A tension spring pulls a circuit breaker's contacts open. It acts through an arm on the main shaft, which turns 56° clockwise (seen from the front) to close and stretches the spring.

- The spring must be stretched by 30 mm over that turn; its pull rises from 290 to 670 N. It runs up to the right at 30° from level.
- Its hook hangs on a separate 12 mm steel pin, to be held by the arm, 23 mm in front of the shaft's cross hole.
- The shaft is 19.97 mm. Its 6 mm cross hole takes a 6 × 28 mm spring pin, and points to 58° above the right with the breaker open.
- A fixed plate lies 12 mm behind the cross hole's centre; the spring's coils begin 8 mm in front of it.
- 10,000 operations, −40 to 40 °C.

Yearly need: 1,200.

The stretch gives the arm's length: 2 × 32 mm × sin 28° = 30 mm. The arm stands square to the cross hole, so it swings 28° to either side of square to the spring, and the lever is 28 mm at both ends of the turn. At full stretch that makes 670 N × 28 mm = 19 N m.

This torque leaves through the cross pin as 19 N m / 20 mm = 950 N on each side of the shaft. The hub has 16 mm radius, so its wall is 6 mm, of which the pin fills 4 mm: 950 / (6 × 4) = 40 N/mm².

I make the arm 12 mm thick. That leaves 3 mm of steel on either side of the cross hole, and holds the hook's pin over a length equal to its diameter, which it needs because the spring pulls well in front of the arm. It also stays clear of plate and coils.

The shape is flat, so it is laser-cut from S355. The 6 mm cross hole is drilled through the hub from its edge. The 20 mm bore and the 12 mm eye are then reamed.

The part in CadQuery (millimetres):

```python
"""Opening arm. The shaft's axis is z, and the arm points along +x. z = 0 is the back face, 6 mm behind the cross hole's centre."""

import math
import cadquery as cq


def polar(radius, angle, about=(0, 0)):
    return (about[0] + radius * math.cos(math.radians(angle)), about[1] + radius * math.sin(math.radians(angle)))


BEARING_BORE = 20
DOWEL_D = 6
ARM_T = 12
POST_D = 12
OPENING_ARM = 32

bore = BEARING_BORE
length = OPENING_ARM
eye = POST_D
cross_pin = DOWEL_D

hub_r = bore / 2 + 6
eye_r = eye / 2 + 4
touch = math.degrees(math.acos((hub_r - eye_r) / length))

arm = (
    cq.Workplane("XY")
    .moveTo(*polar(hub_r, -touch))
    .lineTo(*polar(eye_r, -touch, (length, 0)))
    .threePointArc((length + eye_r, 0), polar(eye_r, touch, (length, 0)))
    .lineTo(*polar(hub_r, touch))
    .threePointArc((-hub_r, 0), polar(hub_r, -touch))
    .close()
    .extrude(ARM_T)
)
arm = arm.cut(cq.Workplane("XY").circle(bore / 2).extrude(ARM_T))
arm = arm.cut(cq.Workplane("XY").center(length, 0).circle(eye / 2).extrude(ARM_T))
arm = arm.cut(
    cq.Workplane("XZ", origin=(0, length, ARM_T / 2)).circle(cross_pin / 2).extrude(2 * length)
)

result = arm
```
